We need the top, sides and lower edges of a removable hood over a stirring head; its front is a separate plate 520 × 226 × 1.5 with corners of radius 15, and a wall stands 87 behind that plate's front. Taking the hood's lower left front corner as datum, M4 nuts wait just inside both sides at 75 back, 34 and 177 up, and a floor belonging to the wall's side fills the bottom from 45.5 inside each edge. A 0.5 kg display hangs on the left side, its centre 121 out, by two M4 bolts at 25 back, 83 and 147 up, with a 9 mm cable bush midway and a 4 mm backing plate inside; a finger may push it with 20 N. Acid vapour is near, and 120 hoods are built a year.

One strip of 1.5 mm steel, laser cut and bent, makes top, sides and two feet. The front plate is welded to its edge, and the whole is then powder coated against the vapour. All four bends have the plate's outside radius of 15, so the seam follows one line.

The strip is 85 deep, which leaves 0.5 mm to the wall. The feet turn in by 45 and stop 0.5 short of the floor, so the hood draws straight off forwards once four side screws are out. On the left are two 4.5 holes for the display's bolts and one of 10 for its cable. A 20 N push on the display's middle, 121 mm out, is 2.4 N m, and more towards its outer edge; the backing plate spreads it over the thin side. Cut edges are broken 0.3, as hands lift the hood here.

The part in OpenSCAD (millimetres):

```openscad
/*
Hood shell.

x runs to the right, y backwards, z up, from the machine's front left corner on the bench.
The brief's datum, the hood's lower left front corner, lies at (50, 233, 336).
*/

$fn = 96;
eps = 0.01;

SHEET = 1.5;
FLANGE_HOLE = 12;
SEAM = 0.5;  // gap between two covers
EDGE_BREAK = 0.3;  // on cut edges that a hand meets
CLEAR_4 = 4.5;
DECK_DEPTH = 320;
HOOD_X = [50, 570];
HOOD_Y = 233;
HOOD_Z = [336, 562];
HOOD_R = 15;
HOOD_RETURN = 45;  // the shell's two feet
HOOD_SCREWS = [for (z = [370, 513]) [DECK_DEPTH - FLANGE_HOLE, z]];
DISPLAY_T = 21;
DISPLAY_Y = 245;
DISPLAY_Z = 451;
BRACKET_W = 16;
BRACKET_PITCH = 64;
BRACKET_BORE = 9;
BRACKET_Y = DISPLAY_Y + DISPLAY_T - BRACKET_W / 2;

left = HOOD_X[0];
right = HOOD_X[1];
low = HOOD_Z[0];
high = HOOD_Z[1];
front = HOOD_Y + SHEET;
back = DECK_DEPTH - SEAM;

// A block from y1 to y2 about the axes of the four bends, with corner radius r1 in front and r2 at the back.
module block(y1, y2, r1, r2) {
    hull()
        for (x = [left + HOOD_R, right - HOOD_R], z = [low + HOOD_R, high - HOOD_R])
            translate([x, y1, z])
                rotate([-90, 0, 0])
                    cylinder(h = y2 - y1, r1 = r1, r2 = r2);
}

module outside() {
    hull() {
        block(front, back, HOOD_R - EDGE_BREAK, HOOD_R - EDGE_BREAK);
        block(front + EDGE_BREAK, back - EDGE_BREAK, HOOD_R, HOOD_R);
    }
}

module inside() {
    r = HOOD_R - SHEET;
    wide = r + EDGE_BREAK + eps;
    block(front - eps, back + eps, r, r);
    block(front - eps, front + EDGE_BREAK + eps, wide, r - eps);
    block(back - EDGE_BREAK - eps, back + eps, r - eps, wide);
}

// The opening between the two feet, with their ends' edges broken.
module opening() {
    a = left + HOOD_RETURN;
    b = right - HOOD_RETURN;
    c = EDGE_BREAK + eps;
    bottom = low - eps;
    top = low + SHEET + eps;
    translate([0, back + eps, 0])
        rotate([90, 0, 0])
            linear_extrude(back - front + 2 * eps)
                polygon([
                    [a - c, bottom], [b + c, bottom],
                    [b, bottom + c], [b, top - c],
                    [b + c, top], [a - c, top],
                    [a, top - c], [a, bottom + c]
                ]);
}

// Holes through the side at x, at points given as [y, z].
module holes(x, d, points) {
    for (p = points)
        translate([x, p[0], p[1]])
            rotate([0, 90, 0])
                cylinder(h = 4 * SHEET, d = d, center = true);
}

difference() {
    outside();
    inside();
    opening();

    // Holes for fasteners stay square.
    for (x = HOOD_X)
        holes(x, CLEAR_4, HOOD_SCREWS);
    holes(left, CLEAR_4, [for (s = [1, -1]) [BRACKET_Y, DISPLAY_Z + s * BRACKET_PITCH / 2]]);
    holes(left, BRACKET_BORE + 1, [[BRACKET_Y, DISPLAY_Z]]);
}
```
